A sliding fork carries the front wheels of a robot track. It needs a cross plate at each end of its two guide rods, and one shape should serve both ends: 600 a year.

Datum is midway between the rods' axes. The rods are 20 mm across, at ±16.5 mm, with an M8 thread in each end. The fork's side plates are 4 mm S235, 48 mm apart inside. At the front end they reach above the rods; at the rear end they stop 15 mm below the rods' axes. Both can take slots centred 25.5 mm below the datum, and at the front also level with it. At the rear a 4 mm web, welded in between the side plates, runs up to the cross plate and is welded to it, 18 to 22 mm below the datum.

At the rear a spring, working in a 40 mm circle, passes with its axis 42.5 mm below the datum. Other parts start 15 mm above it.

Thrust along the rods reaches 3.1 kN, half from each side plate. The fork is welded and zinc plated.

At the front, thrust comes in at the side plates, 26 mm out, and leaves at the rods, 16.5 mm out. The piece is thus a plate in bending over a short lever. I cut it from 6 mm S235 by laser, ready to weld.

Half of 3080 N over 9.5 mm gives 14.6 N m. Through a rod's screw hole some 31.7 mm of height is left, so the stress is 14,600 / (31.7 × 6² / 6) = 77 MPa.

The rear end is worked harder. There the thrust has to go down from the rods to the web, whose top lies 18 mm below their axes: 3080 N over 18 mm gives 55.4 N m. Across the full 48 mm of width the stress is 55,400 / (48 × 6² / 6) = 192 MPa, with no help counted from the rods' stiffness. S235 yields at 235 MPa, so 6 mm will do, but nothing thinner.

Two pairs of tabs pass into the side plates. The lower pair, 13 mm high, serves both ends. The upper pair, 20 mm high and level with the rods, leads the thrust straight across at the front. At the rear these tabs stand free, 5 mm above the side plates, which is cheaper than a second shape.

The foot is arched to a 21.5 mm radius, 1.5 mm clear of the spring's circle. The top ends 12 mm above the datum. The M8 screws pass 9 mm holes.

The model, in CadQuery:

```python
"""Fork end. Across the fork, about the line of the rods."""

import cadquery as cq

PLATE_T = 4
END_T = 6
ROD_LANE = 16.5
ROD_Z = 143.5
SPRING_Z = 101
SPRING_HOLE = 40
FORK_LANE = 24
FORK_TAB_Z = 118
FORK_TAB_H = 13
FORK_EAR_H = 20  # the end plates' upper tabs, level with the rods
CLEAR = {3: 3.2, 4: 4.5, 5: 5.5, 6: 6.6, 8: 9, 10: 11}

tabs = (
    cq.Workplane("XY")
    .center(0, FORK_TAB_Z - ROD_Z)
    .rect(2 * (FORK_LANE + PLATE_T), FORK_TAB_H)
    .extrude(END_T)
)
ears = cq.Workplane("XY").rect(2 * (FORK_LANE + PLATE_T), FORK_EAR_H).extrude(END_T)

plate = (
    cq.Workplane("XY")
    .moveTo(-FORK_LANE, -35)
    .lineTo(FORK_LANE, -35)
    .lineTo(FORK_LANE, 12)
    .lineTo(-FORK_LANE, 12)
    .close()
    .extrude(END_T)
    .edges("|Z and <Y")
    .fillet(1)
    .edges("|Z and >Y")
    .fillet(2)
    .union(tabs)
    .union(ears)
)

rod_holes = (
    cq.Workplane("XY")
    .pushPoints([(-ROD_LANE, 0), (ROD_LANE, 0)])
    .circle(CLEAR[8] / 2)
    .extrude(END_T)
)
# arched over the spring
arch = (
    cq.Workplane("XY")
    .center(0, SPRING_Z - ROD_Z)
    .circle(SPRING_HOLE / 2 + 1.5)
    .extrude(END_T)
)

result = plate.cut(rod_holes).cut(arch)
```
